This part joins a running robot's foot plate to its ankle. From the ankle's centre, the foot rolls 25° each way on a fore-and-aft axis, in two spherical plain bearings (22 mm outside, outer ring 7 mm wide, ball 10 mm) on a cross that reaches 22.5 mm to front and rear; two rods end in 21 mm wide balls with M8 screws, 50 mm behind the centre and 38.5 mm to each side. The aluminium foot plate, 9 mm thick and 64 mm wide, has its top 39 mm below the centre, and at full roll the shank's fork sweeps down to 30 mm below it. Each step presses 3,800 N down through the bearings while each rod pulls up with 1,190 N, or 1,680 N at the drives' peak with the foot level. The foot also pitches, 55° toe down and 30° toe up, and the pull then leans back or forward by the same angle. Forty a year, for outdoor use.

Bearings push down and rods pull up at every step, so one piece ties them together. It is milled from solid 7075 and anodised.

Between plate and fork there are 9 mm. The base takes 7 and leaves 2 mm free at full roll. Two lugs, 10 mm thick, start 23 mm from the centre, just clear of the cross. Each holds its bearing in a seat open outward, with 5 mm of wall round it.

The balls' inner faces lie at 28 mm, so the heel posts end there. Each is 12 × 13.6 mm and tapped M8. The rod pulls 16.5 mm outside the post's middle: 1,680 × 16.5 = 27.7 N m, about 95 MPa at the root with the direct pull and a level foot. A 4.2 mm blend eases the post's rear corner, and one of 13 mm the front lug's.

With the toe 55° down, the drives' peak also draws each post back with 1,680 × tan 55° = 2,400 N, 32 mm above its root: 76.8 N m, which brings the post's front corner to about 300 MPa. The cross holds both pulls at the rear lug, whose rear corner sees about 290 MPa. 7075-T6 yields near 500 MPa, but repeated pulls can start a crack in a sharp corner, so a 4.2 mm blend eases both. The stress in the blends still runs up to a third above these plain sums, to about 400 MPa at the post.

Six M4 screws hold the base. Two sit behind the posts, to take the rods' pull.

The part in build123d (millimetres):

```python
"""Foot bracket."""

import math
from dataclasses import dataclass, replace
from build123d import *

PRESS = 0.03
BEARING_FIT = 0.01
BREAK = 0.3
PITCH = {2: 0.4, 2.5: 0.45, 2.9: 1.1, 3: 0.5, 4: 0.7, 5: 0.8, 6: 1, 8: 1.25, 12: 1, 16: 1}
CLEARANCE = {2: 2.4, 2.5: 2.9, 2.9: 3.2, 3: 3.4, 4: 4.5, 5: 5.5, 6: 6.6, 8: 9}
HEADS = {"Cap": {2: (3.8, 2, 1.5), 2.5: (4.5, 2.5, 2), 3: (5.5, 3, 2.5), 4: (7, 4, 3), 5: (8.5, 5, 4), 6: (10, 6, 5), 8: (13, 8, 6)},
         "Button": {3: (5.7, 1.65, 2), 4: (7.6, 2.2, 2.5), 5: (9.5, 2.75, 3)},
         "Countersunk": {2.5: (5.6, 1.55, 1.5), 3: (6.72, 1.86, 2), 4: (8.96, 2.48, 2.5), 5: (11.2, 3.1, 3), 6: (13.44, 3.72, 4)},
         "Tapping": {2.9: (5.5, 2.4, 2)}}
PILOT_IN_NYLON = 2.3
HEAT_INSERT = (4, 6)
BEARINGS = {"6801": (12, 21, 5), "6803": (17, 26, 5), "6002": (15, 32, 9), "605ZZ": (5, 14, 5), "MR105ZZ": (5, 10, 4),  # ball bearings to ISO 15
            "RA5008UU": (50, 66, 8),  # sealed crossed-roller bearing
            "NCF3004": (20, 42, 16), "GE12C": (12, 22, 10)}  # full-complement roller bearing to ISO 15, spherical plain bearing to ISO 12240
PLAIN_RING = 7
X, Y, Z = Vector(1, 0, 0), Vector(0, 1, 0), Vector(0, 0, 1)
CUT = Mode.SUBTRACT


def seat(at, out, clock=None):
    """A place whose z points along out and whose x points along clock."""
    return Location(Plane(origin=at, z_dir=out, x_dir=clock))


def heading(place, along=Z):
    return (place * Pos(along)).position - place.position


@dataclass(frozen=True)
class Bore:
    """A hole that runs from its place toward -z: drill, tap, ream, flat (a counterbore) or sink (a countersink)."""
    place: Location
    kind: str
    d: float
    depth: float
    through: bool = False

    @property
    def core(self):
        return {"tap": round(self.d - PITCH.get(self.d, 0), 1 if self.d > 3 else 2), "ream": round(self.d - (0.2 if self.d < 13 else 0.5), 1)}.get(self.kind, self.d)

    @property
    def drilled(self):
        return self.depth + (0 if self.through else {"tap": 2.5 * PITCH.get(self.d, 0), "ream": 1}.get(self.kind, 0))


@dataclass(frozen=True)
class Screws:
    """Like screws. A seat is where a head bears, grip what it clamps, sunk the depth of its counterbore."""
    head: str
    m: float
    length: float
    grip: float
    seats: list
    sunk: float = 0
    painted: bool = False

    @property
    def name(self):
        return f"{self.head} screw {'' if self.head == 'Tapping' else 'M'}{self.m}x{self.length}" + " painted" * self.painted

    def at(self, place):
        return replace(self, seats=[place * s for s in self.seats])

    def passing(self, below=0.0, deep=None):
        return [Bore(s * Pos(0, 0, -below), "drill", CLEARANCE[self.m], deep or self.grip - below, True) for s in self.seats]

    def clear(self, deep=None):
        across = HEADS[self.head][self.m][0]
        holes = self.passing(-self.sunk, deep)
        if self.sunk:
            holes += [Bore(s * Pos(0, 0, self.sunk), "flat", round(across + 0.6, 1), self.sunk) for s in self.seats]
        if self.head == "Countersunk":
            holes += [Bore(s, "sink", across, across / 2) for s in self.seats]
        return holes

    def tapped(self, through=None):
        depth = through or round(self.length - self.grip + 1.6 * PITCH[self.m] + 0.05, 1)
        kind, d = ("drill", PILOT_IN_NYLON) if self.head == "Tapping" else ("tap", self.m)
        return [Bore(s * Pos(0, 0, -self.grip), kind, d, depth, bool(through)) for s in self.seats]

    def inserts(self):
        return [Bore(s * Pos(0, 0, -self.grip), "flat", HEAT_INSERT[0], HEAT_INSERT[1] + 2) for s in self.seats]


FORK_HALF = 30
ANKLE_CRANK, HEEL_HALF, HEEL_R, LUG, LUG_R, LUG_BLEND = 50, 28, 6.8, (23, 33), 16, 13
HEEL_BLEND, HEEL_SCREW_Y, HEEL_EDGE = 4.2, 65, 6  # a screw behind each heel post takes its rod's pull
BALL_BORE = 8
BALL_WIDTH = 21
SOLE_TOP = -44
FOOT_PLATE_T = 5
FOOT_BASE_T = 7


def flip(place, side):
    """The place for the left side (1) or its counterpart on the right (-1)."""
    at, out, clock = (Vector(side * v.X, v.Y, v.Z) for v in (place.position, heading(place), heading(place, X)))
    return seat(at, out, clock)


ANKLE_SEATS = [seat((s * FORK_HALF, 0, 0), X * s) for s in (1, -1)] + [seat((0, s * LUG[1], 0), Y * s) for s in (1, -1)]
BALL_SCREW = Screws("Cap", BALL_BORE, 30, BALL_WIDTH, [Pos(0, 0, BALL_WIDTH / 2)])
FOOT_BASE = SOLE_TOP + FOOT_PLATE_T
FOOT_SCREWS = Screws("Button", 4, 12, FOOT_BASE_T, [Pos(x, y, FOOT_BASE + FOOT_BASE_T) for y in (-16, 16, HEEL_SCREW_Y) for x in (-23, 23)])


def disc(radius, u=0.0, v=0.0):
    with BuildSketch() as sketch:
        with Locations((u, v)):
            Circle(radius)
    return sketch.sketch


def outline(corners, radius=0.0):
    """A polygon; a corner's third number, or else radius, rounds it."""
    points = [c[:2] for c in corners]
    clockwise = sum(a[0] * b[1] - b[0] * a[1] for a, b in zip(points, points[1:] + points[:1])) < 0
    with BuildSketch() as sketch:
        Polygon(*(points[::-1] if clockwise else points), align=None)
        for corner in corners:
            if r := corner[2] if len(corner) > 2 else radius:
                fillet(sketch.vertices().sort_by_distance((*corner[:2], 0))[0], r)
    return sketch.sketch


def oblong(u0, u1, v0, v1, radius=0.0):
    return outline([(u0, v0), (u1, v0), (u1, v1), (u0, v1)], radius)


def window(u, v, long, high, radius=0.0):
    return oblong(u - long / 2, u + long / 2, v - high / 2, v + high / 2, radius)


def pad(axis, start, end, sketches, mode=Mode.ADD):
    """Extrudes along "x" (sketch in y, z), "y" (in x, z), "z", or the z of a place."""
    plane = {"x": Plane.YZ, "y": Plane.XZ, "z": Plane.XY}[axis] if isinstance(axis, str) else Plane(axis)
    low, high = sorted((-start, -end) if isinstance(axis, str) and axis == "y" else (start, end))
    faces = [plane.offset(low) * f for s in (sketches if isinstance(sketches, list) else [sketches]) for f in s.faces()]
    return extrude(faces, high - low, dir=plane.z_dir, mode=mode)


def spin(corners, mode=Mode.ADD, at=Location()):
    """Revolves a profile of (radius, z) about the z of a place; a corner's third number is its chamfer."""
    points = []
    for before, corner, after in zip(corners[-1:] + corners[:-1], corners, corners[1:] + corners[:1]):
        here = Vector(corner[0], 0, corner[1])
        points += [here + (Vector(n[0], 0, n[1]) - here).normalized() * corner[2] for n in (before, after)] if len(corner) > 2 else [here]
    return revolve(at * Face(Wire.make_polygon(points)), Axis(at.position, heading(at)), mode=mode)


def drill(piece, holes=(), side=1):
    """Cuts the holes, mirrors the piece for the right side, and keeps blank and hole table with it for the shop."""
    if side < 0:
        mirror(piece.part, Plane.YZ, mode=Mode.REPLACE)
        holes = [replace(h, place=flip(h.place, side)) for h in holes]
    blank, cutters = piece.part, {}
    for h in holes:
        r, core = h.d / 2, h.core / 2
        if h.kind == "sink":
            wall = [(r, 0), (0, -r)]
        elif h.through or h.kind == "flat":
            wall = [(r, -h.depth - 0.3 * h.through), (0, -h.depth - 0.3 * h.through)]
        else:
            wall = [(r, -h.depth), (core, -h.depth)] * (core < r) + [(core, -h.drilled), (0, -h.drilled - core / math.tan(math.radians(59)))]
        cutters.setdefault(h.kind, []).append(spin([(0, 0.3), (r, 0.3), *wall], Mode.PRIVATE, h.place))
    for kind in cutters.values():
        add(kind, mode=CUT)
    part = piece.part
    part.blank, part.holes = blank, list(holes)
    return part


def round_seat(d, depth, place, bore=0.0, wall=0.0):
    """A seat with a lead-in, open toward the z of its place; a smaller bore may run on through the wall."""
    r, on = d / 2, [(bore / 2, -depth), (bore / 2, -wall - 0.2), (0, -wall - 0.2)] if bore else [(0, -depth)]
    spin([(0, 0.5), (r + BREAK, 0.5), (r + BREAK, 0), (r, -BREAK), (r, -depth), *on], CUT, place)


def bearing_seat(name, place, wall):
    """A seat open toward the z of its place, with a shoulder for the outer ring."""
    _, outside, width = BEARINGS[name]
    depth, shoulder, tight = ((width + PLAIN_RING) / 2, 1.5, 2 * BEARING_FIT) if name == "GE12C" else (width, 2, PRESS)
    round_seat(outside - tight, depth, place, outside - 2 * shoulder, wall)


def make_foot_bracket():
    top, front, post, back = FOOT_BASE + FOOT_BASE_T, ANKLE_CRANK - HEEL_R, ANKLE_CRANK + HEEL_R, HEEL_SCREW_Y + HEEL_EDGE
    with BuildPart() as bracket:
        pad("z", FOOT_BASE, top, outline([(-HEEL_HALF, -47, 12), (HEEL_HALF, -47, 12), (HEEL_HALF, back, HEEL_EDGE), (-HEEL_HALF, back, HEEL_EDGE)]))
        pad("z", FOOT_BASE, top, window(0, 0, 30, 32, 8.5), CUT)
        for s in (1, -1):
            pad("y", s * LUG[0], s * LUG[1], disc(LUG_R) + oblong(-LUG_R, LUG_R, top, 0))
            pad("x", s * 16, s * HEEL_HALF, disc(HEEL_R, ANKLE_CRANK) + oblong(ANKLE_CRANK - HEEL_R, post, top, 0))
            pad("x", s * 16, s * HEEL_HALF, oblong(post, post + HEEL_BLEND, top, top + HEEL_BLEND) - disc(HEEL_BLEND, post + HEEL_BLEND, top + HEEL_BLEND))
            pad("x", s * 16, s * HEEL_HALF, oblong(front - HEEL_BLEND, front, top, top + HEEL_BLEND) - disc(HEEL_BLEND, front - HEEL_BLEND, top + HEEL_BLEND))
        pad("x", -LUG_R, LUG_R, oblong(-LUG[1] - LUG_BLEND, -LUG[1], top, top + LUG_BLEND) - disc(LUG_BLEND, -LUG[1] - LUG_BLEND, top + LUG_BLEND))
        # The rear lug holds both rods' backward pull; its blend ends short of the heel posts' own
        pad("x", -LUG_R, LUG_R, oblong(LUG[1], LUG[1] + HEEL_BLEND, top, top + HEEL_BLEND) - disc(HEEL_BLEND, LUG[1] + HEEL_BLEND, top + HEEL_BLEND))
        for place in ANKLE_SEATS[2:]:
            bearing_seat("GE12C", place, LUG[1] - LUG[0])
        heels = [Bore(seat((s * HEEL_HALF, ANKLE_CRANK, 0), X * s), "tap", BALL_SCREW.m, HEEL_HALF - 16, True) for s in (1, -1)]
        return drill(bracket, FOOT_SCREWS.clear() + heels)


result = make_foot_bracket()
```
